- Side wall of a tracked robot base; the running gear hangs outside it. 500 left and 500 right a year, used dry.
- Datum: y from mid-length, forward positive; z from the floor.
- M4 axles: eight at z 30, pitch 57.6 mm, centred on y 0; two at y ±67, z 81.
- Motor inside, rear: 12 mm boss at y -245, z 81; six M3 screws on a 31 mm circle round y -238, one straight above centre.
- Idler, front: 12.3 mm guide sliding from y 235 to 245 at z 81.
- Cross trays inside: M4 screws at z 84, y -150, -94, 150, 206.
- Deck underside at z 113.5. M4 screws 10.5 mm inboard of the outer face, y ±73 and ±228; payload screws may come through at ±103, ±133, ±168, ±198.
- Worst loads, 30.5 mm outside the plate: 125 N upward at one lower axle, or about 180 N of track pull at the idler.
- The track runs 8 mm outside.

Left and right differ only in which end holds the motor. If I give both ends the motor holes and a slot, and mirror the tray holes, one plate serves both sides and I make 1,000 alike. The 12.5 mm wide slot takes either the motor's boss or the idler's guide.

The plate is 3 mm 5052-H32, laser-cut, because 180 N at 30.5 mm puts 5.5 N m into it at the idler, more than the 3.8 N m that 125 N makes at one axle. Level with the slot and two motor holes, 26 mm of the upright's height is left to bend: about 140 MPa, where the sheet yields at 160 or more. The lower edge keeps a 10 mm radius of metal round each axle and arches up to 33 mm above the floor between them.

The top folds inward into a 17.5 mm flange that carries the deck and stiffens the edge. It has 5.4 mm holes for clinch nuts at the deck screws and 4.5 mm clearance holes for payload screws. The nut holes start only about 1 mm from the bend, where folding would pull them oval, so the flange is drilled after folding.

CAD program (CadQuery, mm):

```python
"""Side plate. The outer face on x = 0, the flange folded toward -X; heights as above the floor."""

import math
import cadquery as cq

M3_HOLE = 3.4
M4_HOLE = 4.5
AXLE_HOLE = 4.3
CLINCH_HOLE = 5.4  # for a self-clinching nut M4
RUN_H = 0.8  # the face that the wheels run on, above the pins
GROUSER_H = 6.2  # below the pins
WHEEL_D = 46
ROAD_WHEELS, ROAD_PITCH = 8, 57.6
ROAD_Z = GROUSER_H + RUN_H + WHEEL_D / 2
ROAD_YS = [(k - (ROAD_WHEELS - 1) / 2) * ROAD_PITCH for k in range(ROAD_WHEELS)]
UPPER_Z = 81  # sprockets, return rollers and idlers
ROLLER_Y = 67
SPROCKET_Y = -245
SHAFT_OFFSET = 7
FACE_HOLES = 6
FACE_R = 15.5
MOTOR_Y = SPROCKET_Y + SHAFT_OFFSET
SHEET_T = 2.5  # deck and cross members
SIDE_T, SIDE_BEND_R = 3, 3.75
DECK_L = 495
DECK_Z = 116
FRAME_X = 130.5  # outer faces of the side plates
FLANGE_W = 17.5
FLANGE_Z = DECK_Z - SHEET_T
NOSE_Y, NOSE_HALF, NOSE_ROOT = 261, 11, 19.5  # the octagonal ends round the motor face
BELLY_Y = 222
LOBE_R, ARCH_R, OUTLINE_R = 10, 28, 2
BOSS_SLOT_W, BOSS_SLOT_L = 12.5, 10  # takes the motor's boss, or the idler's spigot
SPARE_HOLE_Z = 53  # under each return roller
GRID_YS = [73, 103, 133, 168, 198, 228]
GRID_X = 70
GRID_PITCH = 12.5
GRID_HOLES = 5
DECK_SCREW_X = GRID_X + (GRID_HOLES - 1) * GRID_PITCH
DECK_SCREW_YS = [s * y for s in (-1, 1) for y in (GRID_YS[0], GRID_YS[-1])]
FLANGE_HOLES = [(s * y, CLINCH_HOLE if s * y in DECK_SCREW_YS else M4_HOLE) for s in (-1, 1) for y in GRID_YS]  # y, diameter: one under every hole of the deck's outer row
MEMBER_SCREW_Y = 28
MEMBER_SCREW_Z = 84
REAR_Y = -122
FRONT_Y = 2 * MEMBER_SCREW_Y - REAR_Y  # shares a hole with the rear one, since one side plate serves both sides
WHEEL_PLACES = [(y, ROAD_Z) for y in ROAD_YS] + [(-ROLLER_Y, UPPER_Z), (ROLLER_Y, UPPER_Z)]


def polar(center, r, degrees):
    return (center[0] + r * math.cos(math.radians(degrees)), center[1] + r * math.sin(math.radians(degrees)))


def side_outline(top):
    """The side plate's upright outline as (y, z), up to the height top. Both ends are alike, so one plate serves both sides."""
    arch_z = ROAD_Z - math.sqrt((LOBE_R + ARCH_R) ** 2 - (ROAD_PITCH / 2) ** 2)
    share = LOBE_R / (LOBE_R + ARCH_R)
    touch = lambda y, way: (y + way * ROAD_PITCH / 2 * share, ROAD_Z + (arch_z - ROAD_Z) * share)
    rise_y, rise_z = BELLY_Y - ROAD_YS[-1], UPPER_Z - NOSE_ROOT - ROAD_Z
    angle = math.atan2(rise_z, rise_y) - math.acos(LOBE_R / math.hypot(rise_y, rise_z))
    tangent = polar((ROAD_YS[-1], ROAD_Z), LOBE_R, math.degrees(angle))
    corners = [
        (BELLY_Y, UPPER_Z - NOSE_ROOT),
        (DECK_L / 2, UPPER_Z - NOSE_ROOT),
        (NOSE_Y, UPPER_Z - NOSE_HALF),
        (NOSE_Y, UPPER_Z + NOSE_HALF),
        (DECK_L / 2, UPPER_Z + NOSE_ROOT),
        (DECK_L / 2, top),
    ]
    outline = cq.Workplane("YZ").moveTo(-tangent[0], tangent[1])
    for y in ROAD_YS[:-1]:
        outline = (
            outline
            .threePointArc((y, ROAD_Z - LOBE_R), touch(y, 1))
            .threePointArc((y + ROAD_PITCH / 2, arch_z + ARCH_R), touch(y + ROAD_PITCH, -1))
        )
    outline = outline.threePointArc((ROAD_YS[-1], ROAD_Z - LOBE_R), tangent)
    for y, z in corners + [(-y, z) for y, z in reversed(corners)]:
        outline = outline.lineTo(y, z)
    return outline.close()


outer_r = SIDE_BEND_R + SIDE_T
bend_z = FLANGE_Z - outer_r
bend = (-outer_r, bend_z)

plate = (
    side_outline(bend_z)
    .extrude(-SIDE_T)
    .edges("|X")
    .filter(lambda e: abs(e.Center().y) > BELLY_Y - 1 and e.Center().z < bend_z - 1)
    .fillet(OUTLINE_R)
    .pushPoints(WHEEL_PLACES + [(-ROLLER_Y, SPARE_HOLE_Z), (ROLLER_Y, SPARE_HOLE_Z)])
    .hole(AXLE_HOLE)
    .pushPoints([(s * (FRONT_Y + k * MEMBER_SCREW_Y), MEMBER_SCREW_Z) for s in (-1, 1) for k in (-3, -1, 1)])
    .hole(M4_HOLE)
    .pushPoints([polar((s * MOTOR_Y, UPPER_Z), FACE_R, 30 + k * 360 / FACE_HOLES) for s in (-1, 1) for k in range(FACE_HOLES)])
    .hole(M3_HOLE)
    .pushPoints([(s * (SPROCKET_Y + BOSS_SLOT_L / 2), UPPER_Z) for s in (-1, 1)])
    .slot2D(BOSS_SLOT_L + BOSS_SLOT_W, BOSS_SLOT_W)
    .cutBlind(-SIDE_T)
)

flange = (
    cq.Workplane("XZ")
    .moveTo(0, bend_z)
    .threePointArc(polar(bend, outer_r, 45), (-outer_r, FLANGE_Z))
    .lineTo(-FLANGE_W, FLANGE_Z)
    .lineTo(-FLANGE_W, FLANGE_Z - SIDE_T)
    .lineTo(-outer_r, FLANGE_Z - SIDE_T)
    .threePointArc(polar(bend, SIDE_BEND_R, 45), (-SIDE_T, bend_z))
    .close()
    .extrude(DECK_L / 2, both=True)
)
plate = plate.union(flange)

for y, d in FLANGE_HOLES:
    plate = plate.cut(
        cq.Workplane("XY", origin=(DECK_SCREW_X - FRAME_X, y, FLANGE_Z)).circle(d / 2).extrude(-SIDE_T)
    )

result = plate
```
